Liquid spilled round the drone's battery must not get into the pack past its connector. Design the seal between the connector and the case.

Take the connector's centre as datum. Its foot is 78 x 16 mm with 3 mm corners, and it sits 1.4 mm from a flat plinth in the case. The contacts pass through a 42 x 7 mm slot in the plinth. Two shoulder screws, 5 mm across, hold the foot at x ±33, and the connector floats 1 mm in every sideways direction so that it can find its mate. The seal must follow that movement without holding the connector back. Each time the battery is lifted out, the grip of the mating contacts pulls the foot toward the plinth, onto the seal. There is no other load. One goes into each battery, 100 a year.

The connector has to move sideways, so a hard seal or a sealant would defeat it. Soft foam shears with it. It must be closed-cell, EPDM for instance, because open cells would soak the liquid through. I start with 2 mm sheet, which the 1.4 mm gap squeezes by 30%. That closes the joint, and it also presses the foot lightly against the screw heads so that it doesn't rattle. Lifting the battery out squeezes the foam further for a moment, and then it springs back.

The outline matches the foot, 78 x 16 mm. The opening matches the slot, 42 x 7 mm, and leaves a band 4.5 mm wide along both sides. With the connector 1 mm off centre, 3.5 mm still seals.

The screw holes are 7 mm, 1 mm clear of the shoulders all round, so the foam doesn't rub on them. A flat shape like this is laser cut from sheet and stuck to the plinth.

The model, in build123d:

```python
"""Plug gasket."""

from build123d import *

STRIP_T = 2
PLUG = (44, 16, 20)
PLUG_FLOAT = 1
PLUG_SCREWS = [-33, 33]
PLUG_SCREW = 5, 6, 9, 4, 4, 8  # shoulder and its length, head and its height, thread and its length
PLINTH_SLOT = (42, 7)
CUT = Mode.SUBTRACT


def both_sides(half):
    """An outline from its right half."""
    return [*half, *((-x, y) for x, y in reversed(half) if x)]


def outline(points, plane=Plane.XY, radius=0, grow=0):
    """A polygon, grown all round and then rounded at its corners."""
    with BuildSketch(plane, mode=Mode.PRIVATE) as sketch:
        area = sum(a[0] * b[1] - b[0] * a[1] for a, b in zip(points, [*points[1:], points[0]]))
        Polygon(*(points if area > 0 else points[::-1]), align=None)
        if grow:
            offset(amount=grow, kind=Kind.INTERSECTION)
        if radius:
            fillet(sketch.vertices(), radius)
    return sketch.sketch


def boss(d, start, end, mode=Mode.ADD):
    """Feature: a cylinder from one point to another."""
    way = Vector(end) - Vector(start)
    add(Solid.make_cylinder(d / 2, way.length, Plane(Vector(start), z_dir=way)), mode=mode)


def hole(d, start, end):
    boss(d, start, end, CUT)


def plate(size, z, radius, grow=0):
    """A centred rectangle with round corners, at a height."""
    return outline(both_sides([(size[0] / 2, -size[1] / 2), (size[0] / 2, size[1] / 2)]), Plane.XY.offset(z), radius + grow, grow)


PLUG_FOOT, PLUG_HOLE_D = (2 * PLUG_SCREWS[1] + 12, PLUG[1]), PLUG_SCREW[0] + 2 * PLUG_FLOAT
outer = plate(PLUG_FOOT, 0, 3)
inner = plate(PLINTH_SLOT, 0, 1)
thickness = STRIP_T
holes = [(PLUG_HOLE_D, x) for x in PLUG_SCREWS]

with BuildPart() as part:
    extrude(outer, amount=thickness)
    extrude(inner, amount=thickness, mode=CUT)
    for d, x in holes:
        hole(d, (x, 0, 0), (x, 0, thickness))

result = part.part
```
